A robot arm's foot has to be fixed to a slotted bench, and this part joins the two. Measured from the foot's axis, the bench takes four M8 bolts at the corners of a 145 mm square. The foot is 151 mm across and is held by four M8 bolts on a 132 mm circle, on the same diagonals; they reach 16 mm below its underside. Two 8 mm pins, 60 mm either side of the axis and midway between bolts, locate it and need 8 mm of depth. The arm tips or twists the joint with up to 160 N m, in a braked stop from full speed. People wipe and reach around it all day, so nothing should catch a sleeve. It may cover a 210 mm square. We need 6,000 a year.

The part must hold two bolt patterns in one stiff piece, so I mill it from 6061-T6 plate and anodise it. It is 190 mm square and 14 mm thick, with a round boss 151 mm across that rises 6 mm under the foot. The boss gives 20 mm for the foot's threads, enough for the full 16 mm of bolt, without making the whole plate that thick.

With tipping across a diagonal, one foot bolt takes about 160/(2 × 0.066) = 1.2 kN, which is light for M8. The bench bolts sit in counterbores 9 mm deep, so their 8 mm heads lie below the surface, with 5 mm of plate left under them. The counterbores start 95 mm from the axis, 19 mm clear of the boss. The pin holes are 7.98 mm, for a press fit. The corners are cut off by 6 mm and the outline and counterbores are broken by 0.4 mm for hands and cloths. The boss's top rim is broken by 0.4 mm too, because the foot's own 0.5 mm chamfer leaves it bare, and a sharp rim there would catch a sleeve or cloth. The foot's flat face ends 0.1 mm inside that break, so it loses no support.

The model, in build123d:

```python
"""Bench plate."""

from math import cos, radians, sin
from build123d import *

EDGE_BREAK = 0.4  # on cut edges that a hand meets
CLEAR = {2: 2.4, 3: 3.4, 4: 4.5, 5: 5.5, 6: 6.6, 8: 9}  # clearance holes
COUNTERBORE = {3: 6, 4: 8, 6: 11, 8: 15}
FOOT_R = 75.5
FOOT_PCR = 66
FOOT_ANGLES = (45, 135, 225, 315)
FOOT_PIN, FOOT_PIN_AT, FOOT_PIN_L = 8, 60, 16
PLATE_W, PLATE_H, PLATE_CORNER, PLATE_BOSS, PLATE_HOLES, PLATE_SEAT = 190, 14, 6, 6, 145, 5


def polar(r, angle, z=0):
    return (r * cos(radians(angle)), r * sin(radians(angle)), z)


UP = (Align.CENTER, Align.CENTER, Align.MIN)

with BuildPart() as plate:
    Box(PLATE_W, PLATE_W, PLATE_H, align=UP)
    chamfer(plate.edges().filter_by(Axis.Z), PLATE_CORNER)
    chamfer(plate.edges().filter_by(Plane.XY), EDGE_BREAK)
    Cylinder(FOOT_R, PLATE_H + PLATE_BOSS, align=UP)
    chamfer(plate.faces().sort_by(Axis.Z)[-1].edges(), EDGE_BREAK)  # the boss's rim, which the foot's chamfer leaves bare
    with Locations((0, 0, PLATE_H)):
        with GridLocations(PLATE_HOLES, PLATE_HOLES, 2, 2):
            CounterBoreHole(CLEAR[8] / 2, COUNTERBORE[8] / 2, PLATE_H - PLATE_SEAT)
            CounterSinkHole(COUNTERBORE[8] / 2, COUNTERBORE[8] / 2 + EDGE_BREAK, PLATE_H - PLATE_SEAT, 90)
    with Locations(*[polar(FOOT_PCR, angle) for angle in FOOT_ANGLES]):
        Hole(4)
    with Locations(*[(0, side * FOOT_PIN_AT, PLATE_H + PLATE_BOSS) for side in (-1, 1)]):
        Hole(FOOT_PIN / 2 - 0.01, FOOT_PIN_L / 2)

result = plate.part
```
